A satellite antenna sits on top of a helicopter's rotor head, on a tube that stands still. Design the lower half of its housing.

Height zero is the top of the flange that carries it: 76 mm across, with four 4.5 mm holes on a 62 mm circle, 45 degrees off the nose line. Blade bolts swing to within a few millimetres under that level, about 120 mm from the middle at their nearest, so the housing itself may not hang lower. An aluminium plate, 130 mm across and 5 mm thick, with M4 threads on the same circle, lies inside the housing and carries the antenna, which is 56 mm high. The antenna's lead has a 7 mm plug and comes up in the middle.

The lid is 228 mm across at its rim. The seam is 48 mm up at the middle and rises 7 degrees toward the nose. Three 2.9 mm screws hold the lid from below, on a 160 mm circle, one of them toward the tail.

Rain, sun, 40 °C. Radio waves must pass. 40 a year.

Metal would shade the antenna, so it has to be plastic. ASA stands the sun. At 40 a year I print it, because the slanting rim with its lip would be hard to form from sheet, and a mould wouldn't pay. Paint closes the printed surface against rain.

The wall is 2 mm. The floor is flat and lies between flange and plate, so four M4 screws clamp all three and the plastic carries no bending there. From the floor the side curves up to the lid's full 228 mm within 30 mm of height. Nothing of the bowl hangs below the flange's level. The heads of the lid's screws do, by 2.4 mm, but they sit 80 mm from the middle, and the blade bolts stay about 120 mm out.

The rim is cut along the 7 degree seam. A lip inside it reaches 4 mm up into the lid, centres it, and makes water climb before it can enter.

Rain that the wind drives over the lip, and condensation, gather on the floor. Without a drain they could leave only by the middle hole, down the tube with the lead. So the floor has three 8 mm drain holes on a 150 mm circle, midway between the lid's screws, where they clear the plate by 6 mm. Smaller ones would hold the water back: surface tension, 0.072 N/m, can carry 4 × 0.072 / (9810 × 0.004) = 7.3 mm of water in a 4 mm hole. Less the 2 mm wall, that leaves 5 mm on the floor, as high as the plate. An 8 mm hole carries half as much, 3.7 mm, and leaves 1.7 mm at most.

The screws' holes are 0.3 mm wider than usual, 4.8 and 3.7 mm, since printed holes come out small. A 16 mm hole in the middle passes the lead and its plug.

The model, in CadQuery:

```python
"""Dome bowl. A lip reaches up into the lid."""

import math
import cadquery as cq

CLEAR = {3: 3.4, 4: 4.5, 5: 5.5, 6: 6.6}  # ISO 273 medium
DOME_BOLTS = 62
DOME_D = 228
DOME_WALL = 2
DOME_SEAM = 48
DOME_SLOPE = 7
DOME_LIP = 4
BOWL = [(0, -12, 97), (3, -8.5, 103), (9, -4.5, 108.5), (18, -1.5, 112), (30, 0, DOME_D / 2)]  # height, centre's x, radius
LID_LEGS = 160
DRAIN_CIRCLE, DRAIN_D = 150, 8  # outside the plate; wide enough that surface tension doesn't hold the water back

slope = math.radians(DOME_SLOPE)
DOME_SEAM_PLANE = cq.Plane(
    origin=(0, 0, DOME_SEAM),
    xDir=(math.cos(slope), 0, math.sin(slope)),
    normal=(-math.sin(slope), 0, math.cos(slope)),
)


def seam_ring(radius, height=0):
    """A round of the lip, parallel to the slanting seam."""
    edge = cq.Edge.makeEllipse(
        radius / math.cos(slope),
        radius,
        cq.Vector(0, 0, DOME_SEAM + height),
        DOME_SEAM_PLANE.zDir,
        xdir=DOME_SEAM_PLANE.xDir,
    )
    return cq.Wire.assembleEdges([edge])


def bowl_body(inset):
    rounds = [(max(z, inset), x, r - inset * (1.5 if z < 5 else 1.1 if z < 20 else 1)) for z, x, r in BOWL if not 0 < z <= inset + 1]
    wires = [cq.Wire.makeCircle(r, cq.Vector(x, 0, z), cq.Vector(0, 0, 1)) for z, x, r in rounds]
    rim = cq.Workplane("XY", origin=(0, 0, BOWL[-1][0])).circle(DOME_D / 2 - inset).extrude(DOME_SEAM)
    return cq.Workplane(obj=cq.Solid.makeLoft(wires)).union(rim)


outer, inner, wall = bowl_body(0), bowl_body(DOME_WALL), DOME_D / 2 - DOME_WALL


def band(*rings):
    return cq.Workplane(obj=cq.Solid.makeLoft([seam_ring(wall + r, z) for r, z in rings], True))


lip = (
    band((0.5, -8), (0.5, 0))
    .union(band((-0.4, 0), (-1.6, DOME_LIP)))
    .cut(band((0.7, -9), (-3, -2), (-3, DOME_LIP + 1)))
)
above_seam = cq.Workplane(DOME_SEAM_PLANE).rect(2 * DOME_D, 2 * DOME_D).extrude(DOME_D)

bowl = outer.cut(inner).cut(above_seam).union(lip)
bowl = (
    bowl
    .polarArray(DOME_BOLTS / 2, 45, 360, 4).circle((CLEAR[4] + 0.3) / 2).cutBlind(DOME_WALL)
    .polarArray(LID_LEGS / 2, 60, 360, 3).circle((CLEAR[3] + 0.3) / 2).cutBlind(DOME_WALL)
    .pushPoints([(0, 0)]).circle(16 / 2).cutBlind(DOME_WALL)
    .polarArray(DRAIN_CIRCLE / 2, 0, 360, 3).circle(DRAIN_D / 2).cutBlind(DOME_WALL)  # midway between the lid's screws
)

result = bowl
```
